Four fuel tanks sit against the sloping side walls of a vehicle hull, so 40 are built a year. This part closes each tank above and on its outer side. The tank should hold at least 105 L.

Datum: the tank's lower inner edge at mid-length; x outward, z up. An L-shaped tray forms the floor, 480 mm wide and 2 mm thick, and the inner wall, whose top edge is at z = 418. Two end walls, 762 mm apart over their outer faces, close the ends. All joints are welded and must hold diesel.

The hull wall leans inward: it is at x = 518 at the floor and x = 316 at z = 420. Keep at least 30 mm from it. A filler socket with a 52 mm bore is welded on at x = 70, mid-length.

Following the hull wall gains the most fuel, so the roof and the outer wall are one sheet with a single bend of about 64°. That saves a long weld along the top edge, where a leak would be hard to reach.

The flat part rests on the tray's inner wall. The slope runs parallel to the hull, about 38 mm away, and lands on the tray's floor some 4 mm inside its edge. That ledge gives the weld a place to lie. The sheet is 770 mm long, so it stands 4 mm past each end wall for the same reason. The closed tank holds about 117 L.

DC01 sheet of 2 mm bends to a 3 mm inside radius without cracking, welds cleanly, and is as thick as the tray it joins. The 52 mm filler hole is laser-cut while the sheet is flat.

The part in FreeCAD (millimetres):

```python
"""Fuel tank top."""

import FreeCAD as App
import Part
from FreeCAD import Vector

SHELF_Z = 1070
ROOF_Z = 1600
SHELF_X = 1420
ROOF_X = 1165
FUEL_L = 770
FUEL_W = 480
FUEL_H = 420
FUEL_SHEET = 2
FUEL_NECK = (70, 0)


def bent_section(points, thickness, radius):
    """The section of a bent sheet: points follow one face, and the metal lies to their left."""
    start, corner, end = [Vector(x, 0, z) for x, z in points]
    a, b = [Vector(p.z - q.z, 0, q.x - p.x).normalize() for p, q in ((start, corner), (corner, end))]
    middle = (a + b).normalize()
    centre = corner - middle * (radius / middle.dot(a))
    near = [centre + n * radius for n in (a, middle, b)]
    far = [centre + n * (radius + thickness) for n in (b, middle, a)]
    far_start, far_end = start + a * thickness, end + b * thickness
    edges = [
        Part.LineSegment(start, near[0]),
        Part.Arc(*near),
        Part.LineSegment(near[2], end),
        Part.LineSegment(end, far_end),
        Part.LineSegment(far_end, far[0]),
        Part.Arc(*far),
        Part.LineSegment(far[2], far_start),
        Part.LineSegment(far_start, start),
    ]
    return Part.Face(Part.Wire([e.toShape() for e in edges]))


FUEL_TOP_W = FUEL_W - FUEL_H * (SHELF_X - ROOF_X) / (ROOF_Z - SHELF_Z)  # the outer wall follows the hull's side
FUEL_ROOF = [(0, FUEL_H - FUEL_SHEET), (FUEL_TOP_W - 6, FUEL_H - FUEL_SHEET), (FUEL_W - 6, FUEL_SHEET)]

section = bent_section(FUEL_ROOF, FUEL_SHEET, 3)
part = section.translated(Vector(0, -FUEL_L / 2, 0)).extrude(Vector(0, FUEL_L, 0))
part = part.cut(Part.makeCylinder(52 / 2, FUEL_SHEET, Vector(*FUEL_NECK, FUEL_H), Vector(0, 0, -1)))

result = part
Part.show(result)
```
